Design the cover for the side lead entry of a 12 kV porcelain fuse housing. It keeps rain off the live terminal and lengthens the surface path from lead to porcelain by at least 45 mm.

The housing here is an upright cylinder, 105 mm across. Along the lead's axis, measured out from the cylinder's surface, the terminal has a hexagon of 24 mm across flats from 2.5 to 8.5 mm. A 12 mm round barrel follows, up to 27.5 mm. Beyond that there is only the lead, 12 mm over its covering, which counts as live.

The lead is already crimped when the cover goes on, so it must come down the lead from the free end. The porcelain is straight for 40 mm above and below the axis. Expect sun, frost and rain for decades. Quantity: 20,000 a year.

A one-piece rubber boot can slide down the lead and seal without a clamp. EPDM stands sun and ozone, and it is compression moulded on a core pin.

The bore at the tip is 11.4 mm, so the 12 mm lead stretches it by about 5%. It grips over 18.5 mm. Further in, a 12.4 mm bore passes the terminal's barrel, and a 29 mm pocket clears the hexagon's 27.7 mm corners. Sealant fills what space is left and bonds the boot down.

The foot is a saddle of 52.5 mm radius, so it lies on the cylinder all round. Outside, the boot tapers from 48 mm to 14.5 mm over a length of 48 mm. That gives about 51 mm of surface path, against the 45 mm asked.

The part in OpenSCAD (millimetres):

```openscad
// Side cone. Its foot is a saddle that fits the housing's cylinder, whose surface is at z = 15.5 on the lead's axis.

$fn = 192;

GLUE = 0.2;  // gap round the terminal's barrel, filled with sealant
BARREL_D = 105;
SIDE_CONE_D = 48;
SIDE_TIP_D = 14.5;
SIDE_CONE_H = 48;
// the cone is stretched over the lead, and clears the hexagon
CONE_BORE = 11.4;
CONE_POCKET_D = 29;
SHANK_L = 18;
HEX_L = 6;
TERMINAL_L = 43;
CRIMP_D = 12;
SIDE_FACE = 37;  // axis to the side terminal's face

function unit(v) = v / norm(v);

// Points of the arc that rounds corner p, on the way from a to b.
function rounded(a, p, b, radius, steps = 16) =
    let (
        u = unit(a - p),
        v = unit(b - p),
        half = acos(u * v) / 2,
        centre = p + unit(u + v) * radius / sin(half),
        start = p + u * radius / tan(half) - centre,
        turn = sign(u.y * v.x - u.x * v.y) * (180 - 2 * half)
    )
    [for (i = [0 : steps])
        let (t = turn * i / steps)
        centre + [start.x * cos(t) - start.y * sin(t),
                  start.x * sin(t) + start.y * cos(t)]];

// A solid about z from its [radius, height] corners; a third number rounds that corner.
module turned(corners) {
    n = len(corners);
    xy = [for (c = corners) [c[0], c[1]]];
    rotate_extrude()
        polygon([for (i = [0 : n - 1])
            each len(corners[i]) == 3
                ? rounded(xy[(i + n - 1) % n], xy[i], xy[(i + 1) % n], corners[i][2])
                : [xy[i]]]);
}

// A rubber boot that slides down the lead over the crimped terminal;
// z = 0 is the terminal's face, and it is seat_d across at seat.
module cone(foot, seat, seat_d, tip, tip_d) {
    foot_r = seat_d / 2 + (seat_d - tip_d) / 2 * (seat - foot) / (tip - seat);
    pocket = SHANK_L + HEX_L + 1;
    barrel = CRIMP_D / 2 + GLUE;
    turned([
        [CONE_POCKET_D / 2, foot],
        [foot_r, foot],
        [tip_d / 2, tip, 1],
        [CONE_BORE / 2, tip],
        [CONE_BORE / 2, TERMINAL_L + 2],
        [barrel, TERMINAL_L],
        [barrel, pocket + 3, 2],
        [CONE_POCKET_D / 2, pocket, 1]
    ]);
}

seat = BARREL_D / 2 - SIDE_FACE;

difference() {
    cone(seat - 9, seat, SIDE_CONE_D, seat + SIDE_CONE_H, SIDE_TIP_D);
    translate([0, 0, -SIDE_FACE])
        rotate([0, 90, 0])
            cylinder(d = BARREL_D, h = 2 * SIDE_CONE_D, center = true);
}
```
